- Window for the navigation lights in the nose of a drone's motor pod.
- Datum: the motor's axis at the pod's parting plane; x toward the nose, z up.
- The window is a notch in the lower casting, open at the top edge, z -0.8, where the pod's rubber gasket closes it. Its floor is at z -13 and 32 mm wide; its sides open upward at 3° each.
- The nose wall leans: it lies between x 57.5 and x 60 at the top edge, and between x 56.8 and x 59.4 at the notch's floor.
- Three lights sit behind it at z -6.9, in the middle and 10 mm either side, with their faces at x 55.1.
- In its case the aircraft stands on the pod noses, so the lens must not touch the ground.
- It must not be pushed out from inside or let spray in. Sun, spray and knocks.
- 1,800 a year.

It has to be clear and take knocks, and 1,800 a year justify a small mould, so I injection-mould it in polycarbonate, of a UV-stabilised grade, since the plain one yellows in the sun.

The pane follows the notch with 0.2 mm of play a side: 31.6 mm wide at the floor, opening 3° a side and ending flush with the casting's edge. It drops in from above, and the gasket closes the top.

The play lets the pane stand on the notch's floor. In a pane as wide as the notch, at 3°, paint or error of only 0.05 mm a side would hold it 0.05 / tan 3° = 0.95 mm proud, where the gasket has to lie flat. Adhesive beds the pane's foot and fills the sides.

The pane stands 1.6 mm into the notch at the floor and 0.9 mm at the top edge. Behind it, in one solid 2.8 mm thick, a 1.2 mm flange stands out 1.7 mm at each side, 1.5 mm past the notch. That catches the inside of the wall, so the lens cannot go out through the nose, and gives the adhesive a face to seal on. The wall leans away from the flange, from touching at the floor to 0.7 mm off at the top edge, so the adhesive must be one that fills such a gap. The flange's back stays 0.5 mm off the lights.

In front of each light is a low cone, 9 mm across and 0.6 mm high, whose sloping edge turns the outermost light forward. Even the cones stay behind the nose's face, so the casting takes the ground.

CAD program (FreeCAD, mm):

```python
"""Lamp lens. Here x runs across the pod, y is the brief's z, and z points out through the nose from the flange's front face, at the brief's x 56.8."""

import math
import FreeCAD as App
import Part
from FreeCAD import Vector

POD_SPLIT = 0.8
LENS_W, LENS_Z, LENS_T, LENS_FLANGE_T = 32, -13, 1.6, 1.2  # sunk in the nose, on which the folded aircraft stands
LENS_PLAY = 0.2  # a side between pane and notch, so that the pane stands on the notch's floor
UP = Vector(0, 0, 1)


def outline(*corners):
    """A face through corners (x, y)."""
    points = [Vector(x, y, 0) for x, y in corners]
    return Part.Face(Part.makePolygon(points + points[:1]))


def drafted(d0, d1, start, way, length):
    """A tapered boss or cored hole."""
    return Part.makeCone(d0 / 2, d1 / 2, length, start, way)


def lens_outline(top, rim=0):
    half, lean = LENS_W / 2 + rim, (top - LENS_Z) * math.tan(math.radians(3))
    return outline((-half, LENS_Z), (half, LENS_Z), (half + lean, top), (-half - lean, top))


pane = lens_outline(-POD_SPLIT, -LENS_PLAY).extrude(UP * LENS_T)
flange = lens_outline(-POD_SPLIT, 1.5).extrude(UP * -LENS_FLANGE_T)
bosses = [drafted(9, 5, Vector(x, (LENS_Z - POD_SPLIT) / 2, LENS_T), UP, 0.6) for x in (-10, 0, 10)]
lens = pane.multiFuse([flange] + bosses).removeSplitter()

result = lens
Part.show(result)
```
